A plastic control case stands open on the floor, leaning back, with a cord reel on its back. Two supports under it carry it all, 85 mm either side of the middle.

Measure along the case's underside from the hinge line, towards the back. There the underside is 49 mm above the floor, and it slopes down at 12.1° to the case's back at 92 mm. M4 screws come through it at 42 and 72 mm. The open lid's body begins 14 mm ahead of the hinge; its rim and the hinge reach back over the front foot, no lower than 29 mm above the floor. The reel, 248 mm across and centred on the case's width, reaches 68 mm behind the back, and its rim runs about 6 mm above the floor.

Console and cord weigh 5.5 kg, with the centre of mass about 98 mm behind the hinge. Someone may lean on the handle above it with 100 N. Each support stands on rubber feet, 15 mm high, with M4 studs 13 mm long. It must not tip when the reel is wound. 200 a year.

The load sits about 98 mm behind the hinge, so the feet go well to either side of it: one nearly under the hinge, one about 189 mm back, behind the reel. Each then carries about a quarter of 154 N, or 39 N.

One laser-cut strip of aluminium 5052-H32, 30 × 4 mm, does this with three bends. It lies against the sloping underside, runs on beside the reel's lowest part, and turns up 12° to lie level at the rear foot. In front it bends 102° into a plumb leg, then 90° into a level toe. Both feet thus stand flat. The inside radii are 4 mm, one thickness.

The long rear arm is the weak place. From the screw at 72 mm the foot is about 116 mm away, and the 4.5 mm hole leaves 25.5 mm of width: 39 × 116/68 = 66 MPa, about a third of the alloy's yield, typically 193 MPa. The ends are rounded, and the whole stand is powder coated.

CAD program (FreeCAD, mm):

```python
"""Stand. It lies on the case's wall at z = 0, reaches back past the reel to one rubber foot, and steps down at the front to another.
x runs back along the case's underside from the hinge line, and z points down, out of the case."""

import math
import FreeCAD as App
import Part
from FreeCAD import Vector

M4_CLEAR = 4.5
CONSOLE_AT = (-358, -122, 35.3)
CONSOLE_LEAN = 13.5
CASE_MID = 112.5
CASE_DEPTH = 92
CASE_RIM = 9
TUB_H = 196
TUB_DRAFT = 2
STAND_W, STAND_T, STAND_START, STAND_SCREWS = 30, 4, 28, (42, 72)  # two stands carry the console, and the lid carries none of it
STAND_TOE, STAND_REACH, STAND_END = 15, 45, 12  # each has one foot under the hinge and one behind the reel
FOOT_H = 15


def polar(r, degrees):
    return r * math.cos(math.radians(degrees)), r * math.sin(math.radians(degrees))


def pos(x):
    return App.Placement(Vector(x, 0, 0), App.Rotation())


def bend(x, z, degrees):
    """The turn of a section at x about the y-parallel axis through (x, z)."""
    return App.Placement(Vector(x, 0, z), App.Rotation(Vector(0, 1, 0), degrees)) * App.Placement(Vector(0, 0, -z), App.Rotation())


CASE_TOP, CASE_SLOPE = CASE_MID + TUB_H / 2, TUB_DRAFT / (CASE_DEPTH - CASE_RIM)
STAND_SEAT_Z = CASE_TOP - TUB_H - CASE_SLOPE * CASE_RIM
STAND_ANGLE = CONSOLE_LEAN - math.degrees(math.atan(CASE_SLOPE))  # beyond its bend a stand is level
STAND_HEIGHT = CONSOLE_AT[2] + STAND_SEAT_Z * math.cos(math.radians(CONSOLE_LEAN))
STAND_BEND = (STAND_HEIGHT + polar(STAND_T, STAND_ANGLE)[0] - 2 * STAND_T - FOOT_H) / math.sin(math.radians(STAND_ANGLE))
STAND_KNEE = bend(STAND_BEND, -STAND_T, STAND_ANGLE)
STAND_LEG = STAND_HEIGHT - polar(STAND_START, STAND_ANGLE)[1] - polar(2 * STAND_T, STAND_ANGLE)[0] - 2 * STAND_T - FOOT_H  # the front leg is plumb, and its toe level
STAND_HIP = bend(STAND_START, 2 * STAND_T, 90 + STAND_ANGLE)
STAND_ANKLE = STAND_HIP * bend(-STAND_LEG, -STAND_T, -90)
STAND_FEET = [STAND_KNEE * pos(STAND_REACH), STAND_ANKLE * pos(-STAND_TOE)]

t = STAND_T


def side(z):
    """One long side of the bent strip's profile, from the back end to the toe, and its two end points."""
    p = [place.multVec(Vector(0, -STAND_W / 2, z)) for place in (
        STAND_KNEE * pos(STAND_REACH + STAND_END),
        STAND_KNEE,
        bend(STAND_BEND, -t, STAND_ANGLE / 2),
        pos(STAND_BEND),
        pos(STAND_START),
        bend(STAND_START, 2 * t, (90 + STAND_ANGLE) / 2),
        STAND_HIP,
        STAND_HIP * pos(-STAND_LEG),
        STAND_HIP * bend(-STAND_LEG, -t, -45),
        STAND_ANKLE,
        STAND_ANKLE * pos(-STAND_TOE - STAND_END),
    )]
    edges = [
        Part.LineSegment(p[0], p[1]).toShape(),
        Part.Arc(p[1], p[2], p[3]).toShape(),
        Part.LineSegment(p[3], p[4]).toShape(),
        Part.Arc(p[4], p[5], p[6]).toShape(),
        Part.LineSegment(p[6], p[7]).toShape(),
        Part.Arc(p[7], p[8], p[9]).toShape(),
        Part.LineSegment(p[9], p[10]).toShape(),
    ]
    return edges, p[0], p[-1]


lower, lower_back, lower_toe = side(0)
upper, upper_back, upper_toe = side(t)
toe_end = Part.LineSegment(lower_toe, upper_toe).toShape()
back_end = Part.LineSegment(upper_back, lower_back).toShape()
profile = Part.Wire(lower + [toe_end] + upper[::-1] + [back_end])
stand = Part.Face(profile).extrude(Vector(0, STAND_W, 0))

corners = [e for e in stand.Edges if abs(e.Length - t) < 1e-6]
stand = stand.makeFillet(STAND_W / 4, corners)

hole = Part.makeCylinder(M4_CLEAR / 2, t + 2, Vector(0, 0, -1))
for place in [pos(x) for x in STAND_SCREWS] + STAND_FEET:
    stand = stand.cut(hole.transformed(place.toMatrix()))

result = stand
Part.show(result)
```
